- One sheet of a servo motor's stator stack, 50 mm long. The motor has nine coils, each wound on its own tooth, and a six-pole magnet rotor.
- Datum: the shaft's axis.
- Rotor: 49 mm across, with 0.5 mm of air round it.
- Housing: aluminium, bore 88 H7. It alone must hold the stack against 10 N m, with the housing at 125 °C and the stack at 130 °C.
- Coils: 54 turns of wire 0.87 mm over the enamel. A needle lays them through the slot's mouth and needs a lane 3 mm wide.
- End insulators: three pegs of 1.9 mm, 120° apart on a 76.8 mm circle, each behind a tooth.
- Field: 225 Hz at 4,500 rpm.
- 500,000 sheets a year.

Half a million sheets justify a progressive die. Sheet of 0.5 mm in M400-50A keeps eddy losses moderate at 225 Hz.

The bore is 50. The outside is 88.18, which is 0.18 over the housing. Heat takes 88 × (23.4 × 105 − 12 × 110) × 10⁻⁶ = 0.10 of that, and the other 0.08 still grips.

The teeth are 8.5 wide with parallel sides, so their iron is used evenly along the length. Each slot runs from radius 26.5 to 37.2 and has about 150 mm². Two coil sides take 82 mm², each wire counted as a square, and the needle's lane 32; the rest is for insulation and loose packing. The mouth is 3 wide, as the needle needs, and the tips beside it are 1.5 thick. A yoke of at least 6.1 remains outside the slots.

Nine holes of 2 mm, one behind each tooth, take the stacking pins and later the pegs. With a hole at each tooth, all nine teeth stay alike.

The model, in CadQuery:

```python
"""Stator lamination. The holes take the stacking jig's pins, and then the end insulators' pegs."""

import math
import cadquery as cq

STATOR_SEAT = 88
SHEET_T = 0.5
SHRINK_FIT = 0.18
STATOR_D, STATOR_BORE = STATOR_SEAT + SHRINK_FIT, 50
SLOTS, TOOTH_W, SLOT_MOUTH, SLOT_FOOT, SLOT_BOTTOM = 9, 8.5, 3, 26.5, 37.2
SLOT_FOOT_R, SLOT_BOTTOM_R = 0.6, 1
SLOT_HALF_ANGLE = 180 / SLOTS
SLOT_ANGLES = [90 + k * 360 / SLOTS for k in range(SLOTS)]
COIL_ANGLES = [a - SLOT_HALF_ANGLE for a in SLOT_ANGLES]
PEG_R = 38.4
PEG_HOLE = 2


def tan(degrees):
    return math.tan(math.radians(degrees))


def flank(x):
    """Half the width of a slot that lies along x."""
    return x * tan(SLOT_HALF_ANGLE) - TOOTH_W / 2 / math.cos(math.radians(SLOT_HALF_ANGLE))


def slot_body():
    """A slot along x with its mouth."""
    foot, bottom = flank(SLOT_FOOT), flank(SLOT_BOTTOM)
    mouth_start = STATOR_BORE / 2 - 1
    mouth = cq.Workplane("XY").box(
        SLOT_FOOT + 1 - mouth_start, SLOT_MOUTH, SHEET_T, centered=(False, True, False)
    ).translate((mouth_start, 0, 0))
    return (
        cq.Workplane("XY")
        .polyline([(SLOT_FOOT, -foot), (SLOT_BOTTOM, -bottom), (SLOT_BOTTOM, bottom), (SLOT_FOOT, foot)])
        .close()
        .extrude(SHEET_T)
        .edges("|Z and <X")
        .fillet(SLOT_FOOT_R)
        .edges("|Z and >X")
        .fillet(SLOT_BOTTOM_R)
        .union(mouth)
    )


sheet = (
    cq.Workplane("XY")
    .circle(STATOR_D / 2)
    .circle(STATOR_BORE / 2)
    .polarArray(PEG_R, COIL_ANGLES[0], 360, SLOTS)
    .circle(PEG_HOLE / 2)
    .extrude(SHEET_T)
)

slot = slot_body()
for angle in SLOT_ANGLES:
    sheet = sheet.cut(slot.rotate((0, 0, 0), (0, 0, 1), angle))

result = sheet
```
